We need the back half of the left upper arm for a posable toy robot; one per robot, 60,000 a year. It closes the arm and supplies the friction that holds it out sideways, against 0.17 N m from the arm's weight.

Origin: the spread axis, fore and aft; x outward, y up, z forward. The front half meets it at z = 0. That half's 6.5 mm pivot post comes through the shoulder's eye and ends at z = −3.7. Its two other screw bosses, 5.5 mm across, end at z = 0 at (−5, −42) and (−6.5, −64). All three take 2.6 mm screws from this side.

The eye is 9 mm thick, on a 14 mm blade that stays level, toward the torso, as the arm swings from 16° to 86° off plumb; in this part's axes the blade lies 16° to 86° above −x. Its back has a recess 15.8 mm across with the floor at z = −1.8, for a 10 × 2.5 mm O-ring.

The elbow axis lies along x at y = −75, centred on x = −6.5. Forearm cheeks of 17.5 mm radius stand 8.3 mm either side, with a 6.5 mm pivot. A 4.6 mm tooth between them, from 12 mm out and 30° behind the forearm's line, must stop the bend at 0° on this half and at 60° on the front half. A 7 × 2 mm O-ring at x = −13.9 presses the knuckle against the forearm's ribs at x = 1, and so holds the bend.

Friction should not depend on how hard someone drives a screw. So a hollow tower, 15.2 mm across, reaches in to z = −3.7 and meets the end of the pivot post. The screw pulls plastic against plastic, and the O-ring is left with 1.9 mm for its 2.5 mm cord. That 0.6 mm squeeze sets the friction, which is to be tested. The blade's slot starts 7.7 mm off the axis, just clear of the tower: from 5.7 mm it would cut up to 1.7 mm into the tower's rim, 1.2 mm deep, and about a tenth of the ring would have no seat. The tower's floor under the screw head is 2.2 mm thick.

The other two screws sit in deep wells that hide their heads. Each well ends in a socket 1.2 mm deep that takes the opposite boss, so a blow does not shear the joint at the screws.

The half is injection moulded in ABS with 2.2 mm walls, and all wells open toward the back, along the pull. A rebate along the seam takes the other half's tongue. A slot clears the swinging blade, and the lower end narrows to a knuckle between the forearm's cheeks, about 16 mm wide at its rim and dished to 14.9 mm where the O-ring and the ribs bear, bored 7.1 mm for the elbow's pivot and notched for the tooth.

The model, in build123d:

```python
"""Left upper arm rear."""

import math
from bisect import bisect
from functools import cache
from itertools import accumulate
from build123d import *

WALL = 2.2
DRAFT = 1
RIB_DRAFT = 0.6
SHUT_LEAN = 3.5
LIP, LIP_H = 1, 1.6  # the outer lip of a seam, and the height of the tongue behind it
FULL = 99  # a corner that is rounded as far as its sides allow
CLEAR_D = 2.9
BOSS_D = 5.5
HEAD_ROOM = 5.8
WELL_D = 8.6
SOCKET = 1.2
ELBOW = (-6.5, -75)
SPREAD = (16, 86)
BEND = 60
BLADE_W = 14
BLADE_T = 9
PIVOT_D = 6.5
RING_SUNK = 0.8
UPPER_ARM = [(-67, -29.5, 16.5, 14.5), (-56, -30.5, 19, 19), (-32, -30.5, 23, 24.5), (-10, -26, 24.5, 26), (2, -23.5, 24, 25.5),
             (12, -20, 20.5, 22), (19, -14, 14.5, 15.5), (23, -6.5, 6.5, 7)]  # along, inner side, outer side, half depth
UPPER_ARM_SCREW, KNUCKLE_SCREW = (-5, -42, 0, 19), (ELBOW[0], ELBOW[1] + 11, 0, 12)  # the second takes the prising of the elbow's stop
BARREL_R = 17.5
KNUCKLE_HALF = 8
ELBOW_TOOTH = (12, 2.3)  # the stop: its inner end from the axis, and its half width


def tan(degrees):
    return math.tan(math.radians(degrees))


def polar(radius, degrees, x=0, y=0):
    return x + radius * math.cos(math.radians(degrees)), y + radius * math.sin(math.radians(degrees))


def both_sides(half):
    """A list of points from the middle line outward, completed by its mirror image."""
    return [(-p[0], *p[1:]) for p in half[::-1] if p[0]] + list(half)


def oblong(x0, x1, y0, y1, radius=0):
    return [(x0, y0, radius), (x1, y0, radius), (x1, y1, radius), (x0, y1, radius)]


def outline(points, inset=0, z=0):
    """A closed line through corners (x, y) or (x, y, radius), moved inward by inset."""
    corners = [Vector(p[0], p[1], z) for p in points]
    hand = math.copysign(1, sum(a.cross(b).Z for a, b in zip(corners, corners[1:] + corners[:1])))
    bends = []
    for k, corner in enumerate(corners):
        come, go = (corner - corners[k - 1]).normalized(), (corners[(k + 1) % len(corners)] - corner).normalized()
        corner = corner + Vector(0, 0, hand).cross(come + go) * (inset / (1 + come.dot(go)))
        if len(points[k]) < 3 or not points[k][2]:
            bends.append([corner])
            continue
        radius = max(points[k][2] - inset * math.copysign(1, hand * come.cross(go).Z), 0.3)
        half = math.acos(come.dot(go)) / 2
        crown = corner + (go - come).normalized() * radius * (1 / math.cos(half) - 1)
        bends.append([corner - come * radius * math.tan(half), crown, corner + go * radius * math.tan(half)])
    edges = []
    for bend, following in zip(bends, bends[1:] + bends[:1]):
        if len(bend) == 3:
            edges.append(Edge.make_three_point_arc(*bend))
        if (following[0] - bend[-1]).length > 1e-6:
            edges.append(Edge.make_line(bend[-1], following[0]))
    return Wire(edges)


def profile(points, inset=0):
    face = Face(outline(points, inset))
    return face if face.normal_at().Z > 0 else -face


def stack(points, levels):
    """An outline carried through levels (z, inset): drafted walls and chamfers."""
    return Solid.make_loft([outline(points, inset, z) for z, inset in levels], ruled=True)


def prism(points, z0, z1, draft=DRAFT, inset=0):
    """An outline at z0, extruded to z1 and narrowing by the draft (widening, if that is negative)."""
    if not draft:
        return Solid.extrude(Face(outline(points, inset, z0)), (0, 0, z1 - z0))
    return stack(points, [(z0, inset), (z1, inset + abs(z1 - z0) * tan(draft))])


def post(x, y, d, z0, z1, draft=0):
    """A round post or hole, d across at z0, narrowing toward z1 by the draft (widening, if that is negative)."""
    at, high = Plane((x, y, z0), x_dir=(0.6, 0.8, 0), z_dir=(0, 0, z1 - z0)), abs(z1 - z0)
    return Solid.make_cone(d / 2, d / 2 - high * tan(draft), high, at) if draft else Solid.make_cylinder(d / 2, high, at)


def rib(x0, x1, y0, y1, tip, root):
    """A rib that has these sizes at its tip and thickens toward its root."""
    return prism(oblong(x0, x1, y0, y1), tip, root, -RIB_DRAFT)


def turned(points, axis=Axis.Z):
    """A solid of revolution from corners (radius, place along the axis[, corner radius])."""
    plane = Plane(axis.position, x_dir=(0, 0, -1) if abs(axis.direction.Z) < 0.5 else (1, 0, 0), z_dir=axis.direction)
    face = Plane(plane.origin, x_dir=plane.x_dir, z_dir=-plane.y_dir) * profile(points)
    return Solid.revolve(face, 360, axis)


def slab(z0, z1, reach=700):
    return Solid.make_box(2 * reach, 2 * reach, abs(z1 - z0), Plane((-reach, -reach, min(z0, z1))))


def united(solids):
    first, *rest = solids
    return first.fuse(*rest) if rest else first


def flowing(rows, count, lead):
    """Rows of numbers on curves through the given rows that never overshoot them, spaced along the leading columns and closer at the ends."""
    steps = [math.hypot(b[0] - a[0], max(abs(b[i] - a[i]) for i in lead)) for a, b in zip(rows, rows[1:])]
    rates = [[(v - u) / h for u, v in zip(a, b)] for a, b, h in zip(rows, rows[1:], steps)]
    slopes = [rates[0], *([2 * p * q / (p + q) if p * q > 0 else 0 for p, q in zip(a, b)] for a, b in zip(rates, rates[1:])), rates[-1]]
    run, out = [0, *accumulate(steps)], []
    for i in range(count):
        share = i / (count - 1)
        k = min(bisect(run, along := run[-1] * (share - 0.12 * math.sin(2 * math.pi * share))), len(steps)) - 1
        t, h = (along - run[k]) / steps[k], steps[k]
        out.append([(1 + 2 * t) * (1 - t) ** 2 * a + t * (1 - t) ** 2 * h * p + t * t * (3 - 2 * t) * b + t * t * (t - 1) * h * q
                    for a, b, p, q in zip(rows[k], rows[k + 1], slopes[k], slopes[k + 1])])
    return out


def sunk(table, level, wall, ring):
    """The corners (as complex numbers, clockwise) of a section at this level, one wall under the skin that the table gives."""
    levels = [row[0] for row in table]

    def skin(at):
        k = max(min(bisect(levels, at), len(table) - 1), 1)
        t = min(max((at - levels[k - 1]) / (levels[k] - levels[k - 1]), 0), 1)
        row = [a + t * (b - a) for a, b in zip(table[k - 1][1:], table[k][1:])]
        return [complex(*row[i:i + 2]) for i in range(0, len(row), 2)]

    here = skin(level)
    near = [(skin(level + wall * math.sin(a)), wall * math.cos(a)) for a in (math.pi * k / 32 for k in range(-16, 17))]
    out = []
    for k, corner in enumerate(here):
        sides = [here[(j + 1) % len(here)] - here[j] for j in (k - 1, k) if ring or 0 <= j < len(here) - 1]
        inward = [-1j * s / abs(s) for s in sides]
        depth = [max(((other[k] - corner) / n).real + rest for other, rest in near) for n in inward]
        if len(sides) == 1:
            out.append(corner + depth[0] / inward[0].real)
            continue
        middle = sum(inward) / abs(sum(inward))
        turn = inward[0] / middle
        out.append(corner + middle * complex(sum(depth) / 2 / turn.real, (depth[0] - depth[1]) / 2 * turn.imag / (turn.imag ** 2 + 0.03)))
    return out


def section(corners, rounds, ring):
    """The line through a section's corners, which are rounded over these lengths, or as far as the sides allow."""
    count, edges, ends = len(corners), [], []
    for k, corner in enumerate(corners):
        reach = [(corners[j] - corner).normalized() * min(rounds[k], 0.94 * (corners[j] - corner).length * rounds[k] / (rounds[k] + rounds[j]))
                 if rounds[k] else Vector() for j in (k - 1, (k + 1) % count)]
        ends.append((corner + reach[0], corner + reach[0] * 0.45, corner + reach[1] * 0.45, corner + reach[1]))
    for k, bend in enumerate(ends):
        if rounds[k]:
            edges.append(Edge.make_bezier(*bend))
        if ring or k < count - 1:
            edges.append(Edge.make_line(bend[-1], ends[(k + 1) % count][0]))
    return Wire(edges)


def body(rows, rounds, wall=0, side=1, creases=(), ring=False, sections=0):
    """A sculpted solid lofted through rows (level, corners); with wall, the room in it. It flows, but for creases at the levels named.
    A half shell runs along Y, and its corners (x, height) go over from the parting plane and back to it, on that side.
    A ring runs up Z from an open bottom, and its corners (x, y) go round clockwise."""
    rows = [[level, *(v for corner in corners for v in corner)] for level, corners in rows]
    breaks = [0, *(k for k, row in enumerate(rows) if row[0] in creases), len(rows) - 1]
    runs = [rows[a:b + 1] for a, b in zip(breaks, breaks[1:])]
    lead = (1, 2, 4) if ring else (1, -2)
    table = [rows[0], *(row for run in runs for row in flowing(run, 121, lead)[1:])]
    low, high = rows[0][0], rows[-1][0]
    rounds = [r and max(r - wall / 2, 0.6) for r in (rounds if ring else (0, *rounds, 0))]
    faces, wires = [], []
    for run in runs:
        a, b, first = run[0][0], run[-1][0], len(wires)
        start, end = a + wall * (a == low and not ring), b - wall * (b == high)
        for row in flowing(run, sections or (2 if len(run) == 2 else (2 if len(rows) < 9 else 3) * len(run) + 1), lead):
            level = start + (row[0] - a) * (end - start) / (b - a)
            corners = sunk(table, level, wall, ring) if wall else [complex(*row[i:i + 2]) for i in range(1, len(row), 2)]
            lean = tan(DRAFT) * (2 * (level - low) / (high - low) - 1)  # draft on the end faces
            wires.append(section([Vector(c.real, c.imag, level) if ring else Vector(c.real, level - lean * c.imag, side * c.imag) for c in corners], rounds, ring))
        faces += Shell.make_loft(wires[first:], ruled=len(run) == 2).faces()
    faces += [Face(wire if ring else wire.close()) for wire in (wires[0], wires[-1])]
    if not ring:
        faces.append(Face(Wire([e for face in faces for e in face.edges() if abs((e @ 0.3).Z) + abs((e @ 0.7).Z) < 1e-4])))
    return Solid(Shell(faces))


def arch(half_width, height, lean=2, middle=0):
    """The corners of a half section that leans in from the parting plane."""
    top = half_width - height * tan(lean)
    return [(middle - half_width, 0), (middle - top, height), (middle + top, height), (middle + half_width, 0)]


def lathed(x, y, points):
    """A turned feature that stands at x, y."""
    return turned(points).rotate(Axis.Z, 53).translate((x, y, 0))


def half_turned(points, side, axis):
    """The half of a solid of revolution that lies on one side of the parting plane; its axis lies in that plane."""
    across = Vector(0, 0, 1).cross(axis.direction)
    return Solid.revolve(Plane(axis.position, x_dir=across, z_dir=(0, 0, -1)) * profile(points), 180 * side, axis)


def well(x, y, seat, root, socket=SOCKET):
    return post(x, y, WELL_D, seat + math.copysign(socket, seat - root), root, -RIB_DRAFT)


def well_bore(x, y, seat, root):
    return post(x, y, HEAD_ROOM, seat + math.copysign(WALL, root - seat), root, -RIB_DRAFT)


def well_holes(x, y, seat, root):
    """The bore for the screw's head and the driver, the hole for its shank, and the socket that locates the boss."""
    way, r, s = math.copysign(1, seat - root), CLEAR_D / 2, BOSS_D / 2 + 0.1
    return [well_bore(x, y, seat, root), lathed(x, y, [(0, seat - way * 3), (r, seat - way * 3), (r, seat), (s, seat), (s + 0.15, seat + way * SOCKET), (0, seat + way * SOCKET)])]


def room(form, side, fittings=()):
    """The hollow of a half shell, less the bosses and ribs that stand in it."""
    hollow = united(form(side, WALL))
    return hollow.cut(*fittings) if fittings else hollow


def past_seam(fittings, side):
    """What of these fittings reaches into the other half."""
    return [f & slab(0, -side * 99) for f in fittings if min(side * f.bounding_box().min.Z, side * f.bounding_box().max.Z) < -0.01]


def seam_band(form, side, outer, inner, reach):
    """A band along the seam, between two depths under the skin."""
    rim = lambda wall: united([face for solid in form(side, wall) for face in solid.faces().filter_by(Plane.XY) if abs(face.center().Z) < 1e-4])
    return [Solid.extrude(face, (0, 0, reach)) for face in rim(outer).cut(rim(inner)).faces()]


def rebate(form, side):
    return seam_band(form, side, LIP, WALL + 0.3, side * (LIP_H + 0.2))


ELBOW_AXIS = Axis((*ELBOW, 0), (1, 0, 0))


@cache
def upper_arm_form(side, wall=0):
    limb = body([(y, arch((b - a) / 2, d, 2, (a + b) / 2)) for y, a, b, d in UPPER_ARM], (FULL, FULL), wall, side)
    r, half = BARREL_R - 0.2 - wall, KNUCKLE_HALF + 0.8 - 1.4 * wall
    return [limb, half_turned([(0, -half), (r, 0.8 - half), (r, half - 0.8), (0, half)], side, ELBOW_AXIS)]


PIVOT_FLOOR = RING_SUNK - BLADE_T / 2


def upper_arm_openings():
    """Room for the forearm's cheeks; the slot for the hub's blade, whose ends stop the spread; the elbow's bore and stop notch."""
    half, (first, last) = BLADE_W / 2 + 0.02 + BLADE_T / 2 * (tan(SHUT_LEAN) - tan(DRAFT)), (180 - a for a in SPREAD)
    low, high = polar(half, first + 90), polar(half, last - 90)
    slot = [polar(14.5, first, *low), polar(34, first, *low), polar(44, (first + last) / 2), polar(34, last, *high), polar(14.5, last, *high)]  # starts clear of the O-ring's tower
    cheeks = [turned([(0, k * (KNUCKLE_HALF - 0.8)), (BARREL_R - 0.5, k * (KNUCKLE_HALF - 0.05)), (BARREL_R + 0.5, k * (KNUCKLE_HALF + 0.1)), (BARREL_R + 0.5, k * 34), (0, k * 34)], ELBOW_AXIS) for k in (1, -1)]
    start, flank = ELBOW_TOOTH[0] - 0.5, polar(ELBOW_TOOTH[1] + 0.02, BEND / 2, 0, ELBOW[1])
    inner, outer = (polar(along, BEND / 2 - 90, *flank) for along in (start, BARREL_R + 6))
    notch = both_sides([(0, inner[1] + 0.3), inner, outer])
    return [*cheeks, *(prism(slot, 0, k * (BLADE_T / 2 + 0.4), SHUT_LEAN) for k in (1, -1)), Plane.YZ * post(ELBOW[1], 0, PIVOT_D + 0.6, -20, 10), Plane.ZY * prism(notch, -10, 20, 0)]


def above_knuckle(bands, gap):
    """The knuckle's thin walls butt without a tongue."""
    return [band & prism(oblong(-40, 40, ELBOW[1] + BARREL_R + gap, 40), -5, 5, 0) for band in bands]


def knuckle_webs(side):
    """The knuckle's side walls go on up the arm, so that a pull on the hand cannot bend its halves apart."""
    x, y = ELBOW
    return [rib(x + k * (KNUCKLE_HALF - 1.8), x + k * (KNUCKLE_HALF + 0.2), y + 6, UPPER_ARM_SCREW[1] - 6, 0, side * 30) for k in (1, -1)]


def pivot_bore(floor):
    return post(0, 0, 9.5, floor - WALL, -32, -DRAFT)


def upper_arm_wells():
    return [(*screw[:3], -32) for screw in (UPPER_ARM_SCREW, KNUCKLE_SCREW)]


@cache
def make_left_upper_arm_rear():
    fittings = [post(0, 0, 15.2, PIVOT_FLOOR, -32, -DRAFT), *(well(*w) for w in upper_arm_wells())]
    with BuildPart() as arm:
        add(upper_arm_form(-1))
        add(room(upper_arm_form, -1, fittings + knuckle_webs(-1)), mode=Mode.SUBTRACT)
        add(above_knuckle(rebate(upper_arm_form, -1), 2), mode=Mode.SUBTRACT)
        add(past_seam(fittings, -1))
        add(upper_arm_openings() + [h for w in upper_arm_wells() for h in well_holes(*w)] + [pivot_bore(PIVOT_FLOOR), post(0, 0, CLEAR_D, 0, -8)], mode=Mode.SUBTRACT)
    return arm.part


result = make_left_upper_arm_rear()
```
